Close the hollow hub of a pool pump's impeller from below, and seal in the ring magnet that drives it through the hull. z = 0 is the cap's underside, 1 mm above the hull's roof.
- Magnet: 40 x 20 x 5 mm, its edges chamfered by 0.5 mm, as near the roof as you can bring it.
- A boss on the roof, 13 mm across, rises inside the cap to z = 11.
- A ceramic thrust washer, 15 mm across, is held in the cap from z = 15 to 17.
- The impeller's hub is 44.8 mm across; its lip, 42.6 mm across, reaches down to z = 1.5. Its central stem, 12.4 mm across, ends at z = 18.

Torque is up to 0.6 N m, and the axial pull up to 90 N, at 2,500 rpm in pool water. 4,000 a year.

The magnet must stay dry and close to the roof, so the floor under it is only 1.5 mm thick. I mould the cap in PBT-GF30, which is stiff and not magnetic, so it lets the magnets' field through.

The cap is a ring-shaped trough. A 1 mm outer rim, 3 mm high, takes the hub's lip. An inner tube, 19.8 mm across, passes through the magnet and ends in a socket for the stem. Magnet, lip and stem are bedded in epoxy with 0.1 mm gaps at the joints, so both ways in for water are closed.

The two bonded joints offer about 520 mm², and 90 N loads them with less than 0.2 MPa.

The tube's bore is 15.06 mm. It holds the thrust washer and clears the hull's boss by 1 mm all round.

The part in CadQuery (millimetres):

```python
"""Impeller cap. Magnet and hub's lip are bedded in epoxy in its trough, and the stem in its socket; so it seals the magnet in and turns the blades."""

import math
import cadquery as cq

BUSH_T = 1
ROOT_R = 0.8
TURBINE_BOSS_Z = 208
LAP, BOND_GAP = 3, 0.1  # of the joints that are bonded with epoxy
RING_ID = 20
ROTOR_Z = 197
ROTOR_FOOT_R = 22.4
ROTOR_H = 57
CAP_T = 1.5
CAP_RIM = 1
COLLAR_T = 2
THRUST_D = 15
THRUST_T = 2
ROTOR_BUSH_OD = 8
STEM_AT = TURBINE_BOSS_Z + COLLAR_T + 2 * THRUST_T + BUSH_T - ROTOR_Z


def lean(height, draft):
    """How far a wall of this height leans at this draft."""
    return abs(height) * math.tan(math.radians(draft))


bore, tube, top, rim = THRUST_D / 2 + 0.03, RING_ID / 2 - 0.1, STEM_AT + LAP, CAP_T + LAP
stem = ROTOR_BUSH_OD / 2 + 2.6 - lean(ROTOR_H - 1 - top, 0.6) + BOND_GAP
trough = ROTOR_FOOT_R - CAP_RIM - 0.1

cap = (
    cq.Workplane("XZ")
    .polyline([
        (bore + 0.2, 0), (ROTOR_FOOT_R - 0.05, 0), (ROTOR_FOOT_R, CAP_T), (ROTOR_FOOT_R - 0.03, rim), (ROTOR_FOOT_R - CAP_RIM, rim), (trough, CAP_T),
        (tube, CAP_T), (tube - 0.3, top), (stem + 0.3, top), (stem, top - 0.3), (stem, STEM_AT), (bore, STEM_AT),
    ])
    .close()
    .revolve(360, (0, 0, 0), (0, 1, 0))
)
# socket and root
cap = cap.edges("%CIRCLE").filter(lambda e: min(abs(e.radius() - bore), abs(e.radius() - tube)) < 0.001).fillet(ROOT_R)
cap = cap.edges("%CIRCLE").filter(lambda e: abs(e.radius() - trough) < 0.001).fillet(CAP_RIM / 2)

result = cap
```
